Two towers on a heater's tray enclose the coils of a 50 Hz magnetic core. One wall closes both in front. Sizes count from the heater's middle and the tray's underside.

- Outer walls reach 140 mm to each side and caps 250 mm up, with a 3 mm outer bend. The space between the towers, 111 mm wide and open above 115 mm, stays free for work.
- Outer walls, caps, inner walls and saddle are welded to its rear.
- The tray's floor is 2.5 mm thick. Its M4 nuts lie 108.5 and 125.5 mm to each side, 8.5 mm ahead of the wall.
- Tray rims and ribs pass below the wall from 135 mm outward, up to 18.4 mm high.
- Coil leads and an earth arm pass through within 90 mm of the middle, up to 81 mm high.
- People may lift the 29 kg heater by its towers.
- The wall must not draw flux from the poles.
- 500 a year, without shaped dies.

Mild steel this close to the poles would lead flux past the work and heat up, so the wall is 1.5 mm stainless 304. It is laser cut as one U-shaped plate, which sets both towers in line and keeps the 111 mm gap.

An arch 200 mm wide and 100 mm high lets the leads through, with 10 mm to spare at each side and 19 mm above the earth arm. Beyond 134 mm from the middle the lower edge stops at 19 mm, 0.6 mm over the ribs.

Two feet are folded forward onto the tray's floor. Each is 34 mm wide, which fills the room between the arch and a rib but for 1 mm. Even if these feet alone carried 29 kg, each would take 142 N at 8.5 mm from the wall. Over 34 × 1.5²/6 = 12.75 mm³ that is 95 MPa, about half of what 304 bears before it yields.

The four screw holes are 5.2 mm for M4, because folding and welding shift them.

The model, in CadQuery:

```python
"""Tower front."""

import cadquery as cq

WIDTH = 280
RIM_H = 19
DECK_H = 115
TOWER_Y = 273
TOWER_H = 250
WORK_W = 110
TOWER_GAP = WORK_W + 1  # still clear after welding and coating
TRAY_T = 2.5  # the tray's floor
SHEET = 1.5  # towers
BEND_R = 1.5
CORNER_R = BEND_R + SHEET
COVER_HOLE = 5.2  # for M4 screws across bends and welds
ARCH_W, ARCH_H = 200, 100  # opening for the leads in the front plate, under the deck
FOOT_W, FOOT_L, FOOT_HOLE_Y, FOOT_HOLES = 34, 17, 8.5, 17  # the front plate's feet, which carry the heater when it is lifted by its towers
FOOT_X = (ARCH_W + FOOT_W) / 2
SIDES = (-1, 1)
FOOT_SCREWS = [(i * FOOT_X + j * FOOT_HOLES / 2, TOWER_Y - FOOT_HOLE_Y) for i in SIDES for j in SIDES]


def plate(width, bottom, top):
    """Upright sheet, seen from the front."""
    return cq.Workplane("XZ", origin=(0, 0, (bottom + top) / 2)).rect(width, top - bottom).extrude(-SHEET)


def foot(x):
    """Bent sheet that joins the front plate to the tray."""
    return (
        cq.Workplane("YZ", origin=(x, 0, 0))
        .moveTo(-FOOT_L, TRAY_T)
        .lineTo(SHEET - CORNER_R, TRAY_T)
        .tangentArcPoint((CORNER_R, CORNER_R))
        .lineTo(SHEET, 2 * RIM_H)
        .lineTo(0, 2 * RIM_H)
        .lineTo(0, TRAY_T + SHEET + BEND_R)
        .tangentArcPoint((-BEND_R, -BEND_R))
        .lineTo(-FOOT_L, TRAY_T + SHEET)
        .close()
        .extrude(FOOT_W / 2, both=True)
    )


# the U of the two towers
front = (
    plate(WIDTH, RIM_H, TOWER_H)  # clear of rims and ribs
    .edges("|Y and >Z")
    .fillet(CORNER_R)
    .cut(plate(TOWER_GAP, DECK_H, DECK_H + TOWER_H).edges("|Y").fillet(BEND_R))
    .cut(plate(ARCH_W, -ARCH_H, ARCH_H).edges("|Y").fillet(10))
)
for s in SIDES:
    front = front.union(foot(s * FOOT_X))

result = (
    front.copyWorkplane(cq.Workplane("XY", origin=(0, -TOWER_Y, TRAY_T + SHEET)))
    .pushPoints(FOOT_SCREWS)
    .hole(COVER_HOLE)
)
```
